The drive shaft of a conveyor runs in two bearings inside a dry PVC housing. This part holds the bearing farther from the drive gear.

All positions are from the shaft's axis, which is level.

- Bearing: type 6000, 10 x 26 x 8 mm. A collar on the shaft, on the side away from the gear, may push it toward the gear.
- Housing floor: top face 95.2 mm below the axis, 10 mm thick. A slot through it, 36.2 x 10.2 mm, centred under the axis, sets this part's place along the shaft.
- Housing roof: 96.8 mm above, welded on after this part is in place. Front wall: 40 mm ahead. Both are PVC.
- Keep the space more than 40 mm behind the axis free for cables.
- Gear force 47 N, 22 mm outside the other bearing; the bearings are 172 mm apart.
- The shaft is drawn out endwise for service.
- 30 a year.

The load is small: 47 x 22 / 172 = 6 N at this bearing. Position matters more, so I mill the plate from 10 mm PVC sheet, which welds to the housing, and bore the seat in the same job.

The seat is 8 mm deep, the bearing's full width, and 0.09 mm tight. It opens on the collar's side. Behind it a 22 mm hole leaves a shoulder 2 mm wide and 2 mm thick, which takes the collar's push and lets the shaft pass.

The plate is 75 mm wide, from the front wall to 35 mm behind the axis, and fills the height between floor and roof. A 36 mm tenon, 9.5 mm long, drops into the floor's slot, so the slot and not the welder sets the bearing distance. Small reliefs beside the tenon's root clear the round corners that a cutter leaves, and the plate sits flat.

CAD program (CadQuery, mm):

```python
"""Tail plate. The shaft's axis is at x = LINE_Y, y = LINE_Z, not at the origin; x runs to the rear, y up, z along the shaft away from the gear."""

import math
import cadquery as cq


def about(middle, half):
    return middle - half, middle + half


def pitch_radius(count, module, helix):
    return module * count / math.cos(math.radians(helix)) / 2


T = 10
ROUT_R = 3.5  # inside corners, for a cutter of 6
SEAM = 0.5
INNER = 437
GALLERY = INNER + T
OVERHANG = 498
DECK = 710
GALLERY_Z = OVERHANG + T
PASS = 650
ROLLER_D = 30
LOWER_Z = PASS - ROLLER_D / 2
SEAT_PRESS = 0.09
ROLLER_TEETH = (9, 2.5, 45)  # count, module, helix
LINE_Y, LINE_Z = 487, LOWER_Z - 2 * pitch_radius(*ROLLER_TEETH)
BEARING_D = 26
BEARING_W = 8
BEARING_SHOULDER_D = 22
TAIL_PLATE = (GALLERY, LINE_Y + 35, GALLERY_Z, DECK - T)
PLATE_TENON_Y = about(LINE_Y, 18)
RELIEF_W = 8


def bearing_plate(front, rear, low, high):
    """The plate. The tenon stands in the housing floor's slot, which sets the plate's place along the shaft."""
    left, right = PLATE_TENON_Y
    root = low + RELIEF_W / 2  # a relief for the cutter at each root of the tenon
    tip = low - T + SEAM
    return (
        cq.Workplane("XY")
        .polyline([
            (front, low),
            (left - RELIEF_W, low), (left - RELIEF_W, root), (left, root), (left, tip),
            (right, tip), (right, root), (right + RELIEF_W, root), (right + RELIEF_W, low),
            (rear, low), (rear, high), (front, high),
        ])
        .close()
        .extrude(T)
        .edges("|Z")
        .edges(cq.selectors.BoxSelector((front, root - 1, -1), (rear, root + 1, T + 1)))
        .fillet(ROUT_R)
    )


result = (
    bearing_plate(*TAIL_PLATE)
    .faces(">Z")
    .workplane(origin=(LINE_Y, LINE_Z, T))
    .cboreHole(BEARING_SHOULDER_D, BEARING_D - SEAT_PRESS, BEARING_W)  # seat of a 6000 bearing
)
```
